- Carries one end of a driven roller that the user shifts to suit cups of different size.
- Datum: the roller's axis, and the inner face of a 4 mm end plate on which this part slides.
- Plate: level slot, 5.3 mm wide, its middle 21.5 mm below the axis. At the closest setting the slot ends 22.5 mm behind the axis.
- In the slot: a parallel key, 5 x 5 x 25 mm, which guides the part and stops it there.
- Clamping: an M4 knob through the slot from outside, reaching 5.5 mm past the plate's inner face.
- Roller: 5 mm journal in a flanged bearing 5 x 8 x 2.5, flange 9.2 x 0.6, whose outer side lies level with the plate's inner face. A spacer 6 mm across follows it inward.
- A pulley turns 6.5 mm from the plate.
- Load: 22 N of belt pull and 8 N from the work.
- 4,000 a year.

Only 6.5 mm lies between plate and pulley, so the block is 6 mm thick and the bearing sits inside it. A 9.6 mm recess, 4.1 mm deep from the inner side, takes flange and spacer. Behind it a 7.99 mm seat, 1.9 mm long, grips the bearing lightly, and its shoulder stops the flange.

The key lies 2 mm deep in the outer face, which leaves 3 mm of it in the plate's slot. It runs from 2.5 mm ahead of the axis to 22.5 mm behind, so it reaches the slot's end at the closest setting. The M4 thread is 5.5 mm ahead of the axis at the same height, just clear of the keyway. Key and knob in one line keep the roller from tilting.

The outline is flat, so it is laser-cut from 6061 plate: 20 mm wide below, and a 12 mm boss round the bearing. Holes and keyway are milled, then it is anodised black. The bearing's seat is reamed to 7.99 mm after that, as the coating would narrow it by about 0.01 mm and double the grip.

The block has no hole for a retaining screw, which would have nothing to hold: shoulder and spacer already keep the bearing in.

CAD program (FreeCAD, mm):

```python
"""Left block. x runs inward from the plate's inner face, y rearward from the roller's axis, and z upward from 44 below that axis."""

import FreeCAD as App
import Part
from FreeCAD import Vector
import math

BEARING_PRESS = 0.01  # by which a reamed seat is smaller than its bearing
ROLLER_Z = 44
ROLLER_BOSS_R = 6
ROLLER_BEARING = dict(bore=5, race=6, shield=7.2, outer=8, width=2.5, flange=9.2, flange_t=0.6)  # MF85
ROLLER_SEAT, ROLLER_SEAT_L, FLANGE_RECESS = ROLLER_BEARING["outer"] - BEARING_PRESS, ROLLER_BEARING["width"] - ROLLER_BEARING["flange_t"], 9.6
BLOCK_T, BLOCK_HALF, BLOCK_LOW, BLOCK_KNOB_Y = 6, 10, 15, -5.5
GUIDE_W, GUIDE_L, GUIDE_FROM, GUIDE_SINK = 5, 25, -2.5, 2  # a DIN 6885 key in each block runs in the plate's slot
SLOT_Z = 22.5
SHOULDER_DROP = 9  # from the roller's axis down to the block's shoulders
X = Vector(1, 0, 0)


def line(a, b):
    """A straight edge between two points given as y and z."""
    return Part.makeLine(Vector(0, *a), Vector(0, *b))


def arc(a, b, c):
    """An arc through three points given as y and z."""
    return Part.Arc(Vector(0, *a), Vector(0, *b), Vector(0, *c)).toShape()


def block_outline():
    """A bearing block as y, from the roller's axis, and z."""
    shoulder = ROLLER_Z - SHOULDER_DROP
    r = 2
    flat = BLOCK_HALF - r
    mid = r * math.sqrt(0.5)
    return Part.Face(Part.Wire([
        line((-flat, BLOCK_LOW), (flat, BLOCK_LOW)),
        arc((flat, BLOCK_LOW), (flat + mid, BLOCK_LOW + r - mid), (BLOCK_HALF, BLOCK_LOW + r)),
        line((BLOCK_HALF, BLOCK_LOW + r), (BLOCK_HALF, shoulder)),
        line((BLOCK_HALF, shoulder), (ROLLER_BOSS_R, shoulder + 3)),
        line((ROLLER_BOSS_R, shoulder + 3), (ROLLER_BOSS_R, ROLLER_Z)),
        arc((ROLLER_BOSS_R, ROLLER_Z), (0, ROLLER_Z + ROLLER_BOSS_R), (-ROLLER_BOSS_R, ROLLER_Z)),
        line((-ROLLER_BOSS_R, ROLLER_Z), (-ROLLER_BOSS_R, shoulder + 3)),
        line((-ROLLER_BOSS_R, shoulder + 3), (-BLOCK_HALF, shoulder)),
        line((-BLOCK_HALF, shoulder), (-BLOCK_HALF, BLOCK_LOW + r)),
        arc((-BLOCK_HALF, BLOCK_LOW + r), (-flat - mid, BLOCK_LOW + r - mid), (-flat, BLOCK_LOW)),
    ]))


def keyway():
    """As y and z; it runs out at the block's rear edge."""
    r = (GUIDE_W + 0.04) / 2
    front = GUIDE_FROM + GUIDE_W / 2
    rear = front + GUIDE_L - GUIDE_W
    return Part.Face(Part.Wire([
        line((front, SLOT_Z - r), (rear, SLOT_Z - r)),
        arc((rear, SLOT_Z - r), (rear + r, SLOT_Z), (rear, SLOT_Z + r)),
        line((rear, SLOT_Z + r), (front, SLOT_Z + r)),
        arc((front, SLOT_Z + r), (front - r, SLOT_Z), (front, SLOT_Z - r)),
    ]))


def make_left_block():
    block = block_outline().extrude(X * BLOCK_T)
    seat = Part.makeCylinder(ROLLER_SEAT / 2, BLOCK_T + 2, Vector(-1, 0, ROLLER_Z), X)
    recess = Part.makeCylinder(FLANGE_RECESS / 2, BLOCK_T, Vector(ROLLER_SEAT_L, 0, ROLLER_Z), X)
    knob_hole = Part.makeCylinder(2, BLOCK_T + 2, Vector(-1, BLOCK_KNOB_Y, SLOT_Z), X)
    block = block.cut(seat).cut(recess).cut(knob_hole)
    return block.cut(keyway().extrude(X * GUIDE_SINK)).removeSplitter()


result = make_left_block()
Part.show(result)
```
